- Brings the light of an LED at the back of a drive rack to a window in its front. 20 000 a year.
- Datum: y back from the rack's front, z up from its underside; all lies in one upright plane.
- LED: on a board whose face is at y 119.1, shining forward at about z 4.7.
- Window: 2.2 wide, 1.9 high, centre z 12.5, in a plate whose back is at y 1.2. The plate swings away forwards.
- Drive: underside z 5.4, y 15.4 to 115.6. Carrier's floor: top z 4.2.
- Side guides on the floor: 2.9 apart.
- Carrier's front wall, y 13.75 to 14.25, and a tab behind the drive, y 115.9 to 116.4, that holds the rear end down: each has an opening for this part, 2.9 wide and up to z 5.4.
- Upright groove in the front block: 2 wide, y 12.1 to 13.6. From it an opening, 2.1 × 1.7, leads forward at z 12.5.
- It goes into the front block from the rear, before the carrier's sheet (floor, front wall and tab) is slid on over its long leg from behind. It moves with the carrier.

The light must pass under the drive, where only 1.2 mm is free. The long leg is therefore 1.0 mm thick, which leaves 0.2 mm below the drive. It is 1.8 mm wide and ends 1.9 mm short of the board, so it never touches the LED.

At the front the pipe climbs in the block's groove and turns forward again. Two faces at 45 degrees serve as mirrors. Polycarbonate, with an index of about 1.585, reflects totally beyond 39 degrees, so they need polish but no coating.

The upright leg and the nose are 1.4 mm thick. The nose ends at y 1.8, 0.6 mm behind the plate, which can swing freely.

The whole pipe has one outline and one width, so it is injection moulded on its side without undercuts. The gate sits on a side flank of the long leg, away from the mirrors and both ends, and within the 0.55 mm that is free beside it.

The model, in OpenSCAD:

```openscad
// Light pipe. Runs under the drive, turns at two mirrors and ends behind the plate's window

$fn = 96;

MID = 12.5;
POST_Y = 1.5;
BLOCK_FRONT = 12.1;
PAN_T = 0.5;
PAN_Z = 3.7;
PIPE_W = 1.8;
PIPE_T = 1;
PIPE_NOSE = 1.4;
PIPE_END = 117.2;
PAN_FLOOR = PAN_Z + PAN_T;

tip = POST_Y + 0.3;
back = BLOCK_FRONT + PIPE_NOSE;
top = MID + PIPE_NOSE / 2;

module pipe() {
    rotate([90, 0, 90])
        linear_extrude(height = PIPE_W, center = true)
            polygon([
                [tip, top],
                [tip, top - PIPE_NOSE],
                [BLOCK_FRONT, top - PIPE_NOSE],
                [BLOCK_FRONT, PAN_FLOOR + 1.2],
                [BLOCK_FRONT + 1.2, PAN_FLOOR],
                [PIPE_END, PAN_FLOOR],
                [PIPE_END, PAN_FLOOR + PIPE_T],
                [back, PAN_FLOOR + PIPE_T],
                [back, top - 1.2],
                [back - 1.2, top],
            ]);
}

pipe();
```
